- Moving part of the valve in a female flat-face coupler, sliding on a fixed stem.
- Datum: coupling face; distances run back, valve shut.
- Stem: 15.92 head whose underside, at 1.2, stops the sleeve. Below it a 13.42 land carries an O-ring between 3 and 6.2, which seals in the sleeve. Further back the shank is 8 across.
- Guide tube: bore 16 from 32 back, with an O-ring groove from 33.3 to 36.5 that seals on the sleeve.
- A ring of 20 bore, narrowed to 16.1 by a lip at its front, pushes the sleeve with this lip from in front, at 9.5, and moves it back 10.5.
- Spring: 19.4 outside, 16.4 inside, seat at 11, 40 to 72 N.
- The hose's nose, bore 16, slides over the front and seals there.
- 350 bar inside, air outside; up to 100 l/min.
- 4,000 a year.

Both seals and the flow compete for one thin wall. Outside, 15.92 runs in the 16 bores. Inside, 13.5 fits the stem's land and leaves 93 mm² round the shank. What remains is 1.21 mm: 35 x 6.75 / 1.21 = 195 MPa, so the sleeve is turned from 42CrMo4 and zinc plated.

The pressure helps it shut. It acts on the ring between the two seal diameters, 56 mm², and presses the sleeve against the stem's head with about 2 kN at 350 bar.

The back end is at 37.5, 1 mm beyond the guide tube's seal groove, so that seal never runs off the sleeve.

On closing, the sleeve slides forward over the stem's O-ring. Its mouth therefore widens to 14.3 over 0.7 mm, to press the ring in without cutting it.

A 19.6 flange, 1.5 thick, takes the push in front and the spring behind.

The model, in CadQuery:

```python
"""Valve sleeve, shut. z runs forward along the axis; the coupling face is at z = 53."""

import cadquery as cq

PLAY = 0.08
BREAK = 0.3
PICK_UP = 7
VALVE_D = 16
RING_BORE = 20
RING_FLOOR = 50.5
VALVE_BORE, VALVE_BACK = 13.5, 15.5
VALVE_MOUTH, VALVE_LEAD = 14.3, 0.7  # 30 degree lead-in for the stem's seal
HEAD_BACK = 51.8
FLANGE_FRONT = RING_FLOOR - PICK_UP
FLANGE_BACK = FLANGE_FRONT - 1.5
HEAD_BREAK = 0.2

d, flange = VALVE_D - PLAY, RING_BORE - 0.4

result = (
    cq.Workplane("XZ")
    .polyline([
        (VALVE_BORE / 2, HEAD_BACK - VALVE_LEAD),
        (VALVE_MOUTH / 2, HEAD_BACK),
        (d / 2 - HEAD_BREAK, HEAD_BACK),
        (d / 2, HEAD_BACK - HEAD_BREAK),
        (d / 2, FLANGE_FRONT),
        (flange / 2 - BREAK, FLANGE_FRONT),
        (flange / 2, FLANGE_FRONT - BREAK),
        (flange / 2, FLANGE_BACK),
        (d / 2, FLANGE_BACK),
        (d / 2, VALVE_BACK + BREAK),
        (d / 2 - BREAK, VALVE_BACK),
        (VALVE_BORE / 2, VALVE_BACK),
    ])
    .close()
    .revolve(360, (0, 0, 0), (0, 1, 0))
)
```
